- Holds a dial indicator by its stem above a gauge's arm, so that a user can fit and remove it.
- Datum: the arm's top face, on the post's axis.
- Stem: 8 mm h6, parallel to the arm, 10.5 mm up. A plunger runs inside it, so it mustn't be squeezed at one point.
- Foot: the arm has a keyway across it, 9 wide, 18 long and 1.5 deep, which must aim the stem.
- Fixing: an M4 screw from below, reaching 6.5 mm above the keyway's floor.
- Clamping: an M3 x 0.5 thumb screw across the arm, 17.5 up, 8 long under a 6 mm collar whose face is 5 mm from the post's axis. It pulls up to 500 N.
- Workshop dust; frequent handling.
- 3,000 a year.

To grip the stem all round, the post is a slit clamp: a 12 mm cylinder, 20.5 mm high above the arm, with an 8.02 mm cross bore that leaves 2 mm of wall on each side. It is turned from 6061-T6, milled, reamed and slit, then black anodised.

The slit is 0.2 wide and runs 7 mm down from the top into the bore. It lies 1.6 mm off centre, toward the screw's head, which gives the M3 thread 4.5 mm of engagement instead of 2.9. A flat 5 mm from the axis seats the collar, and the near jaw is drilled 3.4 so that the screw draws the jaws together.

Flats 8.94 apart fit the keyway with 0.06 mm of play. The M4 thread runs up to the bore, and the screw's end stays 1.5 mm below the stem.

The slit is this narrow to save the jaws when the screw is tightened without a stem. By estimate they yield once it has closed by 0.26 mm. About 100 N is enough, a fifth of the screw's pull, so a 0.4 mm slit would let them bend, and they might then keep the stem from going back in. At 0.2 the slit shuts first, at about 80 N, and the jaws then bear on each other. A stem is still gripped: its play in the bore, at most 0.037 mm, is taken up when the slit has closed by about 0.16.

The part in CadQuery (millimetres):

```python
"""Post. z = 0 on the arm's top."""

import cadquery as cq

KEY_W = 9
KEY_DEPTH = 1.5
POST_D, POST_H, POST_EDGE = 12, 20.5, 0.5
POST_THREAD = 4
FLATS_W, FLATS_H = KEY_W - 0.06, KEY_DEPTH + 0.5  # stand in the arm's keyway
STEM_D, STEM_HEIGHT = 8, 10.5  # the standard indicator stem, 8 h6
STEM_BORE = STEM_D + 0.02  # 8 F7
SLIT_Y, SLIT_W, SLIT_DEPTH = 1.5, 0.2, 7  # off centre to leave metal for the thread; shuts before the jaws yield if the clamp is tightened empty
SEAT_Y, SEAT_H, PINCH_HEIGHT = 5, 6.5, 17.5  # the stem screw's flat and axis
PINCH_D, PINCH_PITCH, PINCH_HOLE, PINCH_L = 3, 0.5, 3.4, 8  # M3 stem screw
PINCH_TAPPED = PINCH_L + 2.5 * PINCH_PITCH  # the tap's lead lies beyond the screw's tip
PINCH_DRILLED = PINCH_TAPPED + 1.5 * PINCH_PITCH

foot = cq.Workplane("XY", origin=(0, 0, -KEY_DEPTH))
top = cq.Workplane("XY", origin=(0, 0, POST_H))
stem = cq.Workplane("YZ", origin=(0, 0, STEM_HEIGHT))
pinch = cq.Workplane("XZ", origin=(0, SEAT_Y, PINCH_HEIGHT))

post = (
    foot.circle(POST_D / 2)
    .extrude(KEY_DEPTH + POST_H)
    .edges("%CIRCLE")
    .chamfer(POST_EDGE)
    .cut(foot.circle(POST_THREAD / 2).extrude(KEY_DEPTH + STEM_HEIGHT))
    .cut(foot.rarray(FLATS_W + POST_D, 1, 2, 1).rect(POST_D, POST_D).extrude(FLATS_H))
    .cut(stem.circle(STEM_BORE / 2).extrude(POST_D, both=True))
    .cut(top.center(0, SEAT_Y + POST_D / 2).rect(POST_D, POST_D).extrude(-SEAT_H))
    .cut(top.center(0, SLIT_Y + SLIT_W / 2).rect(POST_D, SLIT_W).extrude(-SLIT_DEPTH))
    .cut(pinch.circle((PINCH_D - PINCH_PITCH) / 2).extrude(PINCH_DRILLED))
    .cut(pinch.circle(PINCH_D / 2).extrude(PINCH_TAPPED))
    .cut(pinch.circle(PINCH_HOLE / 2).extrude(SEAT_Y - SLIT_Y - SLIT_W / 2))
)

result = post
```
